- Closes a 50 ml water tank from below for good, watertight.
- Datum: robot's middle x = y = 0, glass z = 0, mm.
- Tank: ABS, wall 1.5, open edge at z 24.4. Outline (28, 50), (58.3, 50), (61.6, 67), (61.6, 85), (57.5, 99), (49, 110), (28, 110), corners R3, joined by a shelf from (28, 39.5) to (47, 59.5).
- Outlets in the shelf's roof at (42.3, 44.8) and (32.7, 44.8).
- A felt mat, 2 thick, lies on the floor and must reach under both outlets. It has 3 mm holes at (38, 58) and (44, 100) and must not drift.
- The chassis below has its upper face at z 22.8; the floor must not rest on it.
- Water pressure under 1 kPa.
- 30,000 a year.

Watertight for good, on an ABS tank, means welding, and that calls for the same plastic. The floor is a moulded ABS plate, 1.15 mm thick, which is enough for under 1 kPa and leaves 0.1 mm over the chassis even before the weld sinks.

A ridge 0.6 mm wide and 0.35 mm high follows the middle of the tank's wall. Ultrasonic welding melts this ridge first and spreads it into the seam.

A lip 1.3 mm high stands 0.1 mm inside the tank's wall and centres the floor while it is welded. It is cut away where the shelf joins the tank; otherwise it would stop the mat short of the outlets.

Two pegs of 3.09 mm grip the mat's 3 mm holes. They are 2.5 mm high, so they stand through the felt.

The model, in build123d:

```python
"""Tank floor. With its energy director, which the horn melts into the seam; drawn before it sinks"""

import math
from build123d import *

FLOOR_Z = 20
CHASSIS_WALL = 2.8
DRAFT = 1
DECK_Z = FLOOR_Z + CHASSIS_WALL  # the chassis floor's upper face
TANK_CORNERS = [(28, 50), (58.3, 50), (61.6, 67), (61.6, 85), (57.5, 99), (49, 110), (28, 110)]  # holds 50 ml
TANK_Z = 24.4
TANK_WALL = 1.5
SHELF_Y = 39.5
TANK_FLOOR_Z = DECK_Z + 0.1  # clear of the chassis, so the weld's tolerance strains nothing
DIRECTOR = (0.6, 0.35)  # the energy director on the tank's floor, wide and high
MAT_Z = TANK_Z - DIRECTOR[1]
MAT_T = 2
MAT_PEGS = [(38, 58), (44, 100)]
MAT_HOLE = 3


def turned(profile, at=(0, 0)):
    """A profile of (radius, z), revolved about the upright through at."""
    return Solid.revolve(Face(Wire.make_polygon([(r, 0, z) for r, z in profile])), 360, Axis.Z).translate((*at, 0))


def rod(at, z0, z1, d):
    return turned([(0, z0), (d / 2, z0), (d / 2, z1), (0, z1)], at)


def rib(x0, x1, y0, y1, root, tip, draft=DRAFT):
    """A drafted block, of the given size at its tip."""
    rim = lambda z, g: Wire.make_polygon([(x0 - g, y0 - g, z), (x1 + g, y0 - g, z), (x1 + g, y1 + g, z), (x0 - g, y1 + g, z)])
    return Solid.make_loft([rim(root, abs(tip - root) * math.tan(math.radians(draft))), rim(tip, 0)], ruled=True)


def tank_outline(z, inset=0, shelf=False):
    with BuildSketch(Plane.XY.offset(z)) as outline:
        Polygon(*TANK_CORNERS, align=None)
        fillet(outline.vertices(), 3)
        if shelf:
            with Locations((TANK_CORNERS[0][0], SHELF_Y)):
                Rectangle(19, 20, align=Align.MIN)
        if inset:
            offset(amount=-inset)
    return outline.sketch


wide, high = DIRECTOR
with BuildPart() as floor:
    extrude(tank_outline(TANK_FLOOR_Z, shelf=True), amount=MAT_Z - TANK_FLOOR_Z)
    extrude(tank_outline(MAT_Z, TANK_WALL + 0.1), amount=1.3)  # a lip locates it for welding
    extrude(tank_outline(MAT_Z, TANK_WALL + 1.25), amount=1.3, mode=Mode.SUBTRACT)
    add(rib(TANK_CORNERS[0][0] + 1, TANK_CORNERS[0][0] + 19, SHELF_Y + 3, SHELF_Y + 16, MAT_Z + 1.4, MAT_Z), mode=Mode.SUBTRACT)  # lets the mat reach under the outlets
    add([rod(at, MAT_Z, MAT_Z + MAT_T + 0.5, MAT_HOLE + 0.09) for at in MAT_PEGS])
    with BuildSketch(Plane.XY.offset(MAT_Z)):
        add(tank_outline(0, (TANK_WALL - wide) / 2, shelf=True))
        add(tank_outline(0, (TANK_WALL + wide) / 2, shelf=True), mode=Mode.SUBTRACT)
    extrude(amount=high, taper=30)

result = floor.part
```
